On top of a toy quadcopter's dummy antenna sits a domed cap, which closes a hollow ABS dish and gives the mushroom its shape. The dish has a flat ledge 22.6 mm across; from it rises a lip 20.9 mm across and 1.5 mm high, on the same axis. The ledge's centre is 79.2 mm above the ground with the axis leaning 10°, and the whole aircraft may be 100 mm high. The cap carries no load but must stay on when knocked, indoors and outdoors in dry weather. The yearly need is 100,000.

The joint should vanish and hold for good, so the cap is ABS like the dish and is solvent-cemented to it. Its bore is 21.0 mm, which leaves 0.05 mm all round the lip for cement. The straight skirt runs 1.6 mm up, just past the lip, before the dome begins.

Outside, the cap is 23 mm across, so its rim overhangs the ledge by 0.2 mm and hides the seam. It is 5.3 mm high. With the lean, the dome's highest point lies 5.7 mm above the ledge's centre, so the aircraft is 84.9 mm high as drawn, well under its height limit. The wall is 1.0 mm at skirt and crown. With no undercut, the part is injection moulded in a plain two-part tool that opens along the axis and parts at the rim, where the gate's mark is least visible.

The part in build123d (millimetres):

```python
"""Antenna cap."""

from functools import cache
from build123d import *

MUSHROOM_R = 11.5
CAP_H = 5.3
CAP_WALL = 1.0
CAP_FULLNESS = 0.55
CAP_LIP_H = 1.5


def cap_body(wall):
    r, skirt, top = MUSHROOM_R - wall, CAP_LIP_H + 0.1, CAP_H - wall
    with BuildPart() as solid:
        with BuildSketch(Plane.XZ):
            with BuildLine():
                Bezier((r, skirt), (r, skirt + CAP_FULLNESS * (top - skirt)), (CAP_FULLNESS * r, top), (0, top))
                Polyline((0, top), (0, 0), (r, 0), (r, skirt))
            make_face()
        revolve(axis=Axis.Z)
    return solid.part


@cache
def make_antenna_cap():
    with BuildPart() as cap:
        add(cap_body(0))
        add(cap_body(CAP_WALL), mode=Mode.SUBTRACT)
    return cap.part


result = make_antenna_cap()
```
